- Grips the floor under a small toy, and slips when the toy is blocked.
- Rim: 13 mm across and 3 mm wide, with a bead round its middle, 0.4 mm high and 1.6 mm wide at its foot. No glue.
- Rolling diameter 17 mm, give or take 0.4 mm, set by the axle's height.
- It passes through a slot 4 mm wide.
- Load about 0.7 N each. Friction on hard floors should be near 1.
- The wheel also swivels about an upright axis 7.3 mm from the tyre's middle. The contact should stay close to that radius.
- 400,000 a year.

Grip near 1 on a smooth floor calls for a soft material, and TPE can be moulded as fast as the toy's other parts, without curing.

The bore is moulded 3 % under the rim, 12.6 mm for 13, with a groove shrunk likewise for the bead. Stretched on, it holds by its own tension, and the bead stops it from walking off sideways while the wheel swivels.

Outside it is moulded 17 mm across, and grows by about 0.3 mm when it is stretched on. It is 3 mm wide, which leaves about 0.5 mm to each side of the slot. Both outer edges have a 1.2 mm radius, so the flat tread is only 0.6 mm wide. Under 0.7 N a soft TPE of about 3 MPa flattens by up to 0.2 mm, and then bears on the rounded edges too, by up to √(2 × 1.2 × 0.2) = 0.7 mm beyond the flat. The contact therefore stays within about 1 mm of the 7.3 mm swivel radius, and centred on it. The wall is 2.2 mm thick, and 1.8 mm over the bead.

The model, in FreeCAD:

```python
"""Tyre."""

import FreeCAD as App
import Part
from FreeCAD import Vector

WHEEL_R = 8.5
TYRE_W = 3
RIM_R = 6.5
RIM_BEAD = [(RIM_R, -0.8), (RIM_R + 0.4, -0.3), (RIM_R + 0.4, 0.3), (RIM_R, 0.8)]  # keeps the tyre on


def turned(*profile):
    """A body of revolution about Z through (radius, height) corners."""
    points = [Vector(r, 0, z) for r, z in profile]
    face = Part.Face(Part.makePolygon(points + points[:1]))
    body = face.revolve(Vector(0, 0, 0), Vector(0, 0, 1), 360)
    if body.Volume < 0:
        body.reverse()
    return body


tyre = Part.makeCylinder(WHEEL_R, TYRE_W, Vector(0, 0, -TYRE_W / 2))
tyre = tyre.makeFillet(1.2, [e for e in tyre.Edges if isinstance(e.Curve, Part.Circle)])
rim = [(0, -TYRE_W), (RIM_R, -TYRE_W), *RIM_BEAD, (RIM_R, TYRE_W), (0, TYRE_W)]
tyre = tyre.cut(turned(*((0.97 * r, z) for r, z in rim)))

result = tyre
Part.show(result)
```
